At each end of a gantry robot's crossbeam, one block has to hold a cover strip and two bumpers. At one end it also holds a belt's tensioning screw; both ends take the same block. Heights count forward from the beam's web, y from its centreline. The block stands between two ribs whose inner faces are 40 mm apart and which rise 14.5 mm at most. M4 screws come through the web at y ±13. The strip lies at height 37.5 with M3 screws at y ±24. The M4 tensioning screw runs along the beam at height 12.5, on the centreline, and pulls with 80 N; its head must not stand out. The bumpers have M4 studs 6 mm long at y ±9, height 31, and together pass on 1.2 kN if the head runs into them. A column's flat face closes the beam's end, and the rails stop 15.5 mm before it. The column next to the tensioning screw has a 4.5 mm hole in line with it, for a 3 mm key. That makes 100 blocks a year.

The 1.2 kN settles where the block stands. It is set flush with the beam's end, so the column backs it and its two M4 screws don't have to resist tipping from that load. They do hold it against the belt, which pulls it away from the column: 80 N at height 12.5 tips it with 1 N·m, and over the 6 mm from the screws to the foot's edge that is about 83 N a screw, little for an M4.

It is milled from 6061-T6 plate, 12 mm thick, which leaves 3.5 mm to the rail ends. The outline is a T. The foot is 38 mm wide and goes between the ribs with 1 mm to spare on each side. From height 24 the head widens to 60 mm, well above the ribs, to reach the strip's screws. A 5 mm radius eases each inner corner and suits the cutter.

The tensioning screw's head sinks into a counterbore 6 mm deep in the face toward the column, with 6 mm of metal left under it. The bumper threads go right through.

The part in build123d (millimetres):

```python
"""X end block. Stands between the beam's ribs. It carries the strip, the jack screw, and two bumpers on its -x face."""

from collections import namedtuple
from build123d import *

UP = (0, 0, 1)
DOWN = (0, 0, -1)
RIGHT = (1, 0, 0)
BACK = (0, 1, 0)
CUT = Mode.SUBTRACT


def both(size):
    return (-size, size)


def grid(xs, ys, zs):
    """Every point with one of these x, y and z; a single number stands for itself."""
    xs, ys, zs = (v if isinstance(v, (tuple, list)) else [v] for v in (xs, ys, zs))
    return [(x, y, z) for x in xs for y in ys for z in zs]


PITCH = {2: 0.4, 2.5: 0.45, 3: 0.5, 4: 0.7, 5: 0.8, 6: 1, 8: 1.25}
CLEARANCE = {2: 2.4, 2.5: 2.9, 3: 3.4, 4: 4.5, 5: 5.5, 6: 6.6, 8: 9}
COUNTERBORE = {2: 4.2, 2.5: 5, 3: 6, 4: 8, 5: 9.5, 6: 11}
CONE_HEAD = 2.24  # ISO 10642, times the thread's diameter
Bearing = namedtuple("Bearing", "name bore outside width land")
B685 = Bearing("685", 5, 11, 5, 7)
BUMPER_PAIR = both(9)
Guide = namedtuple("Guide", "name width height pitch screw seat block_w block_l lift gap holes_x holes_y depth")
MGN12 = Guide("MGN12", 12, 8, 25, 3, 3.5, 27, 45, 13, 3, both(10), both(10), 3.5)
Drive = namedtuple("Drive", "name pitch cord back teeth width flange bearing fork_w lift flag_y motor_x idler_x home_x")
LONG = Drive("3M", 3, 0.38, 1.25, 20, 15, 22, B685, 24, 26, -1.4, -238, 228, -200)
BELT_Z = 5
X_RIB = (20, 37)
X_RIB_H = LONG.lift - MGN12.lift
STRIP_Z = 37.5
STRIP_SCREW_Y = both(24)
X_END, X_END_SCREW_Y = 12, both(13)


def at(point, way=UP):
    return Location(Plane(point, z_dir=way))


def outline(corners, plane=Plane.XY):
    """A sketch through corners (u, v) or (u, v, radius)."""
    points = [c[:2] for c in corners]
    if sum(a[0] * b[1] - a[1] * b[0] for a, b in zip(points, points[1:] + points[:1])) < 0:
        points.reverse()
    with BuildSketch(plane, mode=Mode.PRIVATE) as sketch:
        Polygon(*points, align=None)
        for u, v, radius in (c for c in corners if len(c) == 3):
            fillet(sketch.vertices().sort_by_distance((u, v, 0))[0], radius)
    return sketch.sketch


def prism(corners, axis, span, mode=Mode.ADD):
    """An outline drawn out along x (corners in y, z), y (x, z) or z (x, y)."""
    plane, way = {"x": (Plane.YZ, RIGHT), "y": (Plane.XZ, BACK), "z": (Plane.XY, UP)}[axis]
    start = plane.offset(span[0] * plane.z_dir.dot(Vector(way)))
    extrude(outline(corners, start), span[1] - span[0], dir=way, mode=mode)


def boss(points, way, d, height, mode=Mode.ADD):
    with Locations(*(at(p, way) for p in points)):
        Cylinder(d / 2, height, align=(Align.CENTER, Align.CENTER, Align.MIN), mode=mode)


def drill(points, way, d, depth):
    """Holes into a face that looks along `way`."""
    boss(points, -Vector(way), d, depth, CUT)


def countersink(points, way, d, hole):
    with Locations(*(at(p, way) for p in points)):
        Cone(hole / 2, d / 2, (d - hole) / 2, align=(Align.CENTER, Align.CENTER, Align.MAX), mode=CUT)


def tap(points, way, m, depth, blind=True):
    drill(points, way, m, depth)
    if blind:
        drill(points, way, m - PITCH[m], depth + 3 * PITCH[m])


def clear(points, way, m, depth, sunk=0, cone=False):
    """Clearance holes for screws of size m: plain, counterbored `sunk` deep, or countersunk."""
    drill(points, way, CLEARANCE[m], depth)
    if sunk:
        drill(points, way, COUNTERBORE[m], sunk)
    if cone:
        countersink(points, way, CONE_HEAD * m, CLEARANCE[m])


def belt_middle(drive):
    return BELT_Z + drive.width / 2


X_BUMPER_Z = 31

leg, wing, neck = X_RIB[0] - 1, STRIP_SCREW_Y[1] + 6, X_RIB_H + 11
half = [(leg, 0), (leg, neck, 5), (wing, neck), (wing, STRIP_Z)]
with BuildPart() as end:
    prism(half + [(-y, *rest) for y, *rest in reversed(half)], "x", both(X_END / 2))
    tap(grid(0, X_END_SCREW_Y, 0), DOWN, 4, 8)
    tap(grid(0, STRIP_SCREW_Y, STRIP_Z), UP, 3, 7)
    tap(grid(X_END / 2, BUMPER_PAIR, X_BUMPER_Z), RIGHT, 4, X_END)
    clear([(X_END / 2, 0, belt_middle(LONG))], RIGHT, 4, X_END, sunk=X_END / 2)

result = end.part
```
